Inside an oil-filled transformer, four upright copper strips, 30 mm wide and 3 mm thick, lead from the 400 V windings to the bushings, and a support on top of the core's clamp must keep them apart, even in a short circuit with an 8 kA peak. From the middle of the two M10 clamp bolts, which are 400 mm apart, the strips are centred at +150, +50, −50 and −150 mm along the bolt line; the first stands 44.5 mm in front of that line and the others 60.5 mm. The strips are already soldered below and end in bent eyes above when the support is fitted, steel hangers, which come down with the tank's cover afterwards, limit it to ±327 mm, the oil reaches about 100 °C, and 300 are needed a year.

With solder below and a bent eye above, the strips cannot be threaded through closed slots. So each slot has a gate, 32 mm wide, open to the board's front edge. The board is pushed on until the strips are in their gates, then slid 32 mm sideways, which brings each strip into its slot. The two clamp bolts then stop it from sliding back.

The slots are 5 mm wide for the 3 mm strips. In front of the three forward strips 12 mm of board remains, so they cannot spring forward. At 8 kA, strips 100 mm apart push each other sideways with 2 × 10⁻⁷ × 8,000²/0.1 = 128 N per metre. Toward the gates the board does not hold them, and their own 30 mm width has to resist; that is to be tested.

Laminated pressboard insulates and soaks up oil without harm. The board is 620 × 100 mm, which leaves 17 mm to the hanger at each end. Slots, gates and the two 11 mm bolt holes are routed in one set-up.

CAD program (CadQuery, mm):

```python
"""LV cleat. The origin is the middle of the board's underside, +y points to its front edge, and the bolt line is at y = -25."""

import cadquery as cq

SIDES = (-1, 1)
BAR_W = 30
CLEAR = {3: 3.4, 4: 4.5, 5: 5.5, 6: 6.6, 8: 9, 10: 11, 12: 13.5, 16: 17.5}
TANK_Y = 1050
POLE_X = (-150, -50, 50, 150)  # N, L1, L2, L3
LINK_T = 3
TIE_Y = 88
LEAD_Y = 900
STAR_Y = 913
CLEAT_L, CLEAT_W, CLEAT_T, CLEAT_FIX, CLEAT_IN, CLEAT_SLOT, CLEAT_GATE, CLEAT_SHIFT = 620, 100, 20, 200, 25, 5, 32, 32
CLEAT_BOLTS = [(s * CLEAT_FIX, -CLEAT_IN) for s in SIDES]
CLEAT_SLOTS = [(-x, TANK_Y - TIE_Y - CLEAT_IN - y - LINK_T / 2) for x, y in zip(POLE_X, (STAR_Y + LINK_T, LEAD_Y, LEAD_Y, LEAD_Y))]


def cleat_board():
    return (
        cq.Workplane("XY")
        .rect(CLEAT_L, CLEAT_W)
        .extrude(CLEAT_T)
        .cut(cq.Workplane("XY").pushPoints(CLEAT_BOLTS).circle(CLEAR[10] / 2).extrude(CLEAT_T))
    )


def cleat_slot(x, y):
    """A gate open to the front edge, with a round-ended slot leading off its foot."""
    r = CLEAT_SLOT / 2
    left = x - CLEAT_SHIFT - CLEAT_GATE / 2
    right = left + CLEAT_GATE
    tip = x + BAR_W / 2
    top = y + CLEAT_W
    return (
        cq.Workplane("XY")
        .moveTo(left, top)
        .lineTo(left, y)
        .tangentArcPoint((left + r, y - r), relative=False)
        .lineTo(tip, y - r)
        .tangentArcPoint((tip, y + r), relative=False)
        .lineTo(right, y + r)
        .lineTo(right, top)
        .close()
        .extrude(CLEAT_T)
    )


result = cleat_board()
for x, y in CLEAT_SLOTS:
    result = result.cut(cleat_slot(x, y))
```
